A toy robot needs one gear that works in seven places: three in a row in each foot, and one in its disc feeder. That makes 700,000 a year.

Teeth are module 0.5, 20°. Every stage in the foot must reduce 3:1 at 10 mm between axes. The motor's pinion has 10 teeth with a profile shift of +0.35, and the last wheel has 30 with −0.35. Each gear turns on a fixed 2 mm steel pin, between bosses 5.6 mm apart. Along the pins, each gear sits 2.8 mm further than the one before.

In the feeder a single-start worm, 5 mm in pitch diameter, drives the gear at 9.9 mm between axes. The gear drives a 46-tooth wheel, shift −0.35, at 14 mm.

The first runs at 3,000 rpm; the last's teeth pass 5.3 N over 1.95 mm. A jammed feeder puts 17 N on 2.2 mm. Greased.

Seven places with one shape means one tool, so the gear repeats its neighbours' teeth: a 30-tooth wheel and a 10-tooth pinion in one acetal moulding.

The wheel is 2.2 mm wide and the pinion 3. With a step of 2.8 mm, each wheel lies wholly on the pinion before it and passes the previous wheel with 0.6 mm to spare. The total of 5.2 mm leaves 0.4 mm between the bosses.

Ten teeth would be badly undercut. A shift of +0.35 thickens them, and −0.35 on the wheel keeps the axes 10 mm apart. It also leaves 1 mm of wall between tooth root and bore. With a form factor of 0.3, a jammed feeder gives 17 / (2.2 × 0.5 × 0.3) = 52 MPa, which I accept as rare and brief; the foot gives 18.

The bore is 2.12 mm, a running fit on the pin. The worm meets straight teeth and so touches them at a point. I accept that wear in a feeder that runs briefly.

The part in CadQuery (millimetres):

```python
"""Compound gear."""

import math
import cadquery as cq


def polar(r, angle):
    return r * math.cos(math.radians(angle)), r * math.sin(math.radians(angle))


MODULE = 0.5
PINION = 10
WHEEL = 30
SHIFT = 0.35
BACKLASH = 0.1
GEAR_W, PINION_W, GEAR_PIN = 2.2, 3, 2


def gear_profile(teeth, shift):
    """An involute spur gear of 20 degrees with a tooth on +x."""
    pitch, slant = MODULE * teeth / 2, math.radians(20)
    base, tip, root = pitch * math.cos(slant), pitch + MODULE * (0.95 + shift), pitch - MODULE * (1.25 - shift)
    roll = lambda r: math.tan(a := math.acos(min(base / r, 1))) - a
    half = lambda r: math.degrees((MODULE * (math.pi / 2 + 2 * shift * math.tan(slant)) - BACKLASH / 2) / (2 * pitch) + roll(pitch) - roll(r))
    radii = (root, (max(root, base) + tip) / 2, tip)
    profile = cq.Workplane("XY").moveTo(*polar(root, -half(root)))
    for k in range(teeth):
        mid = k * 360 / teeth
        rise, fall = ([polar(r, mid + s * half(r)) for r in radii] for s in (-1, 1))
        if k:
            profile = profile.lineTo(*rise[0])
        profile = profile.threePointArc(rise[1], rise[2]).lineTo(*fall[2]).threePointArc(fall[1], fall[0])
    return profile.close()


gear = (
    gear_profile(WHEEL, -SHIFT)
    .extrude(GEAR_W)
    .union(gear_profile(PINION, SHIFT).extrude(GEAR_W + PINION_W))
    .cut(cq.Workplane("XY").circle(GEAR_PIN / 2 + 0.06).extrude(GEAR_W + PINION_W))
)

result = gear
```
